Inside a robot's forearm, a short countershaft stands upright between motor and wrist. Please design its bearing block.

Datum: shaft axis, on the forearm's floor; x along the belts.
- Floor: two slots for M4 screws from below, at y = ±14.5, with 3 mm of travel along x. The block slides in them to tension the wrist belt.
- Bearings: two 698 (8 × 19 × 6 mm). The shaft has a collar 1.3 mm thick between their inner rings.
- Above: a pinion turns with the shaft. Its 11 mm hub comes down onto the upper inner ring, and its 20 mm flange has its underside 15.5 mm above the floor.
- The motor's case begins 24 mm away along x.

The wrist belt pulls with up to 80 N, 20 mm above the floor. The motor's belt pulls the other way with 25 N at 30 mm. We need 100 a year.

There is 15.5 mm under the pinion, so I make the block 15 mm high and put both bearings in from below. One bore of 19.02 mm, 13.5 mm deep, holds them in line and ends at a 1.5 mm lip. A 15 mm hole through the lip lets the pinion's hub reach the upper inner ring.

The upper bearing is fixed with retaining compound against the lip. The lower one floats by 0.2 mm, so tightening the shaft's screw doesn't load the balls.

Milled from 6061, the block is 26 × 40 mm: 3.5 mm of wall beside the bore, and room for an M4 thread at each end. It stays 11 mm from the motor's case, more than the tensioning travel.

If the motor's belt is slack, 80 N × 20 mm tips the block over an edge 13 mm from the screws. That pulls 123 N on the two together, which is little for M4.

The model, in CadQuery:

```python
"""Low block."""

import cadquery as cq

PITCH = {2: 0.4, 2.5: 0.45, 3: 0.5, 4: 0.7, 5: 0.8, 6: 1, 8: 1.25, 12: 1.75}
CORE = {2: 1.6, 2.5: 2.05, 3: 2.5, 4: 3.3, 5: 4.2, 6: 5, 12: 10.2}
LEAD_IN = 0.5
EASY = 0.02
BEARINGS = {"698": (8, 19, 6), "6001": (12, 28, 8), "6904": (20, 37, 9), "6807": (35, 47, 7), "6809": (45, 58, 7)}
COUNTER = (26, 40)
COUNTER_SCREWS = ((0, -14.5), (0, 14.5))
LOW_BLOCK = 15
COUNTER_LIP = 1.5
COUNTER_SEAT = BEARINGS["698"][1] + EASY  # retaining compound fixes the upper bearing in it, and the lower one floats


def lathed(*profile):
    """A solid about Z from corners (diameter, z)."""
    points = [(d / 2, z) for d, z in profile]
    return cq.Workplane("XZ").polyline(points).close().revolve(360, (0, 0), (0, 1))


def seat(d, depth):
    return lathed((0, 0), (d + 2 * LEAD_IN, 0), (d, LEAD_IN), (d, depth), (0, depth))


def tapped(m, grip):
    """Blind threads for screws that go in by grip."""
    thread = round(grip + 1.6 * PITCH[m], 1)
    drilled = round(thread + 1.7 * PITCH[m], 1)
    return lathed(
        (0, 0), (m, 0), (m, thread), (CORE[m], thread), (CORE[m], drilled), (0, drilled + 0.3 * CORE[m])
    )


height = LOW_BLOCK

piece = (
    cq.Workplane("XY")
    .box(*COUNTER, height, centered=(True, True, False))
    .edges("|Z")
    .fillet(6)
    .cut(seat(COUNTER_SEAT, height - COUNTER_LIP))
    .cut(cq.Workplane("XY").circle(15 / 2).extrude(height))
)
for x, y in COUNTER_SCREWS:
    piece = piece.cut(tapped(4, 7.5).translate((x, y, 0)))

result = piece
```
